Two pins on the tail of a robotic mower feel rain when drops bridge them. This part holds the pins and covers the seam between two shell mouldings.

Datum: the tail's skin on the centre line, midway between the pins.
- Skin: rises about 4.5 mm over 16 mm forward and falls 12 mm over 15 mm rearward; its surface is supplied.
- Seam: crosses about 11 mm ahead of the datum.
- Pins: grooved, stainless steel, 3 x 12 mm, upright, 7 mm to each side. They stand 1 mm proud of the part, are insulated from each other, and have at least 3 mm bare at the lower end for push-on contacts.
- Skin opening for them: 10 x 24 mm.
- Two round sockets, 38 mm to each side: 7.3 mm wide at the mouth, 6.9 mm at the floor, which lies 11.5 mm below the datum. The floor is 3 mm thick with a 3.2 mm hole, reached from below.
- Full sun, rain and hosing. 30,000 a year.

This is a visible cover that also has to insulate two electrodes outdoors. ASA does both and keeps its colour in the sun. The double-curved underside calls for injection moulding.

The plate follows the skin with a 0.15 mm gap and is 2.65 mm thick measured upright, which leaves about 2 mm square to the face at the steep rear edge. It is 31 mm long and 110 mm wide, enough to cover the seam and both sockets.

Each pin is pressed into a 2.95 mm bore that grips it for about 4 mm. Below that the bore opens out, so the pin isn't forced through the whole boss. The boss ends 5 mm under the skin and leaves 3 mm of pin bare.

Two longer bosses reach the socket floors. Each has a cored hole for a 2.9 mm thread-forming screw from below, so no screw shows on top.

CAD program (build123d, mm):

```python
"""Rear insert. The origin is on the ground under the mower's rear axle, with the nose toward -x and z up; the brief's datum is at about (110, 0, 195.5).
The body is the shell's skin; its stations run from the nose (0) to the tail (17)."""

import functools
import math
from bisect import bisect
from itertools import accumulate
from build123d import *

BODY = [(-379, 0, 53, 8, 114, 22, 2), (-376, 46, 53, 8, 112, 20, 2), (-369, 87, 54, 7, 110, 17, 2),
        (-353, 125, 56, 5, 112, 16, 4), (-324, 160, 57, 4, 115, 15, 5), (-281, 183, 58, 3, 119, 15, 6),
        (-235, 190, 60, 4, 123, 16, 7), (-192, 187, 66, 5, 128, 18, 7), (-160, 181, 84, 8, 137, 20, 6),
        (-138, 170, 116, 13, 155, 16, 4), (-116, 158, 146, 18, 171, 12, 2), (-82, 147, 173, 22, 187, 10, 1),
        (-30, 141, 194, 24, 200, 10, 1), (30, 136, 198, 24, 203, 10, 1), (80, 124, 194, 24, 202, 10, 1),
        (114, 94, 183, 22, 198, 12, 1), (128, 50, 178, 22, 197, 14, 1), (131, 0, 178, 22, 197, 14, 1)]
EDGE = [(-310, 0, 147), (-306, 42, 148), (-296, 81, 152), (-281, 90, 165), (-260, 94, 171), (-235, 98, 175),
        (-208, 103, 179), (-182, 106, 183), (-158, 106, 186), (-137, 100, 189), (-114, 88, 191), (-84, 79, 193),
        (-32, 77, 197), (16, 75, 201), (41, 70, 202), (54, 55, 204), (58, 29, 205), (59, 0, 205)]
CORNER, TAIL = 2, len(BODY) - 1
INSERT = [(94, -55), (121, -53), (125, 0), (121, 53), (94, 55)]
INSERT_X, INSERT_SEAT, INSERT_SCREW_Y, RAIN_Y = 110, 184, 38, 7
UP = Vector(0, 0, 1)
DRAFT = math.tan(math.radians(0.6))


def mitre(a, b):
    return (a + b) / (1 + a.dot(b))


def outline(points, radius, grow=0.0, z=0.0, on=Plane.XY):
    """A polygon (anticlockwise) with rounded corners, grown outward."""
    points, arcs, corners = [Vector(*p, z) for p in points], [], []
    for a, b, c in zip(points[-1:] + points[:-1], points, points[1:] + points[:1]):
        n, m = (b - a).cross(UP).normalized(), (c - b).cross(UP).normalized()
        r = math.copysign(radius, n.cross(m).Z)
        corners.append(on.from_local_coords(b + mitre(n, m) * grow))
        arcs.append([on.from_local_coords(b - mitre(n, m) * r + way * (r + grow)) for way in (n, (n + m).normalized(), m)])
    if not radius:
        return Wire.make_polygon(corners)
    return Wire([edge for arc, after in zip(arcs, arcs[1:] + arcs[:1]) for edge in (Edge.make_three_point_arc(*arc), Edge.make_line(arc[2], after[0]))])


def block(points, radius, z0, z1, grow=0.0, draft=1.0, on=Plane.XY):
    """The outline at z0, drawn to z1 and narrowing on the way."""
    less = abs(z1 - z0) * math.tan(math.radians(draft))
    ends = [outline(points, radius, grow, z0, on), outline(points, radius, grow - less, z1, on)]
    if radius:
        return Solid.make_loft(ends, ruled=True)
    walls = [Face(Wire.make_polygon([a @ 0, a @ 1, b @ 1, b @ 0])) for a, b in zip(*(end.edges() for end in ends))]
    return Solid(Shell([*walls, *(Face(end) for end in ends)])).fix()


def half(*points):
    """A section (radius, z) to revolve about Z; a third size rounds that corner."""
    face = Face(Wire.make_polygon([(r, 0, z) for r, z, *_ in points]))
    for r, z, radius in (point for point in points if point[2:]):
        face = face.fillet_2d(radius, face.vertices().sort_by_distance((r, 0, z))[:1])
    return face


def peg(d, z0, z1, at=(0, 0), draft=0.6):
    """A round boss or core pin that is d across at z0 and narrows toward z1."""
    h = abs(z1 - z0)
    plane = Plane((at[0], at[1], z0), x_dir=(1, 0, 0), z_dir=(0, 0, z1 - z0))
    return Solid.make_cone(d / 2, d / 2 - h * math.tan(math.radians(draft)), h, plane) if draft else Solid.make_cylinder(d / 2, h, plane)


def rod(d, z0, z1, at=(0, 0)):
    return peg(d, z0, z1, at, 0)


def pilot(screw, z0, z1, at=(0, 0)):
    """The cored hole for a thread-forming screw, with its lead-in at z0."""
    way, r = math.copysign(1, z1 - z0), 0.4 * screw
    section = half((0, z0), (r + 0.4, z0), (r, z0 + way * 0.6), (r - abs(z1 - z0) * DRAFT * 0.9, z1), (0, z1))
    return Solid.revolve(section, 360, Axis.Z).moved(Location((at[0], at[1], 0)))


def mirrored(shapes):
    return [*shapes, *(shape.mirror(Plane.XZ) for shape in shapes)]


def under(plane, size=400):
    """All that lies behind a plane, near its origin."""
    return Solid.make_box(size, size, size, Plane(plane.from_local_coords((-size / 2, -size / 2, -size)), plane.x_dir, plane.z_dir))


def between(rows, u, across, corner=None):
    """The row at station u, on smooth curves through the given ones. across: the columns that change sign in the other half."""
    other = lambda row: [-v if k in across else v for k, v in enumerate(row)]
    if u < 0 or u > TAIL:
        return other(between(rows, -u if u < 0 else 2 * TAIL - u, across, corner))
    rows, i = [other(rows[1]), *rows, other(rows[-2])], min(int(u), TAIL - 1)
    t, out = u - i, []
    for a, b, c, d in zip(*rows[i:i + 4]):
        p, q = (c - a) / 2, (d - b) / 2
        p, q = (2 * (c - b) - q if i == corner else p), (2 * (c - b) - p if i + 1 == corner else q)
        out.append(b + t * p + t * t * (3 * (c - b) - 2 * p - q) + t ** 3 * (2 * (b - c) + p + q))
    return out


@functools.cache
def profile(u):
    """The body's line from its foot up to the line of EDGE at station u: a function of the run along it, and its length."""
    x, y, z, inset, height, size, crown = between(BODY, u, (1,))
    ex, ey, ez = between(EDGE, u, (1,), CORNER)
    reach = math.hypot(ex - x, ey - y)
    foot, knee, top = complex(0, z), complex(inset, height), complex(reach, ez)
    up, over = (knee - foot) / abs(knee - foot), (top - knee) / abs(top - knee)
    flank = (knee + top) / 2 + over * crown * 1j
    line = [foot, knee - up * size, knee, knee + (flank - knee) / abs(flank - knee) * size, flank, top]
    line = [2 * foot - line[1], *line[1:-1], 2 * top - flank]
    for _ in range(6):
        line = [p for a, b in zip(line, line[1:]) for p in (0.75 * a + 0.25 * b, 0.25 * a + 0.75 * b)]
    runs = [0, *accumulate(abs(b - a) for a, b in zip(line, line[1:]))]
    spare = abs(line[0] - foot)

    def at(run):
        k = min(max(bisect(runs, run + spare), 1), len(line) - 1)
        p = line[k - 1] + (line[k] - line[k - 1]) * (run + spare - runs[k - 1]) / (runs[k] - runs[k - 1])
        return x + (ex - x) * p.real / reach, y + (ey - y) * p.real / reach, p.imag
    return at, runs[-1] - spare - abs(line[-1] - top)


def normal(along, upward):
    return upward.cross(along).normalized()


def facing(u, run):
    at = lambda du, ds: Vector(profile(u + du)[0](run + ds))
    return normal(at(0.06, 0) - at(-0.06, 0), at(0, 1.5) - at(0, -1.5))


def spot(u, run, depth=0):
    """The point of the body at a station and a run, so deep under its face."""
    point = Vector(profile(u)[0](run))
    return point - facing(u, run) * depth if depth else point


def strip(u, start, end, depth, count):
    return [spot(u, start + (end - start) * k / (count - 1), depth) for k in range(count)]


def chain(*runs):
    """A closed wire through runs of points: a run of more than two is a spline, and straight lines link the runs."""
    edges = []
    for run, after in zip(runs, runs[1:] + runs[:1]):
        if len(run) > 1:
            edges.append(Edge.make_line(*run) if len(run) == 2 else Edge.make_spline(run, parameters=list(range(len(run)))))
        if (after[0] - run[-1]).length > 1e-6:
            edges.append(Edge.make_line(run[-1], after[0]))
    return Wire(edges)


def stations(start, end, step):
    count = round((end - start) / step)
    return [start + (end - start) * k / count for k in range(count + 1)]


@functools.cache
def above(x, y):
    """The point of the body over (x, y), and the way it faces."""
    miss = lambda u, run: math.dist(profile(u)[0](run)[:2], (x, y))
    u, run, step = *min(((u / 2, run) for u in range(2 * TAIL + 1) for run in range(0, 170, 8)), key=lambda p: miss(*p)), 4
    while step > 0.01:
        best = min(((u + i * step / 30, run + k * step) for i in (0, -1, 1) for k in (0, -1, 1)), key=lambda p: miss(*p))
        step, (u, run) = step / 2 if best == (u, run) else step, best
    return spot(u, run), facing(u, run)


def tail_slab(low, high, reach=50):
    """A plate that lies on the tail of the body."""
    return Solid.make_loft([chain([p + UP * high for p in strip(u, 2, reach, 0, 17)], [p + UP * low for p in strip(u, reach, 2, 0, 17)]) for u in stations(15.2, 18.8, 0.3)])


with BuildPart() as insert:
    add(tail_slab(0.15, 2.8))
    add(block(INSERT, 6, 175, 210, 0.1, 1), mode=Mode.INTERSECT)
    for y, z, d in ((INSERT_SCREW_Y, INSERT_SEAT, 6.9), (RAIN_Y, above(INSERT_X, RAIN_Y)[0].Z - 5, 7)):
        point, way = above(INSERT_X, y)
        add(mirrored([peg(d, point.Z + 6, z, (INSERT_X, y), 1) & under(Plane(point + UP * 1.5, z_dir=way))]))
    top = above(INSERT_X, INSERT_SCREW_Y)[0].Z
    add(mirrored([pilot(2.9, INSERT_SEAT, top, (INSERT_X, INSERT_SCREW_Y)), rod(2.95, 180, 210, (INSERT_X, RAIN_Y)), peg(3.5, 188, above(INSERT_X, RAIN_Y)[0].Z - 1.5, (INSERT_X, RAIN_Y), 1)]), mode=Mode.SUBTRACT)

result = insert.part
```
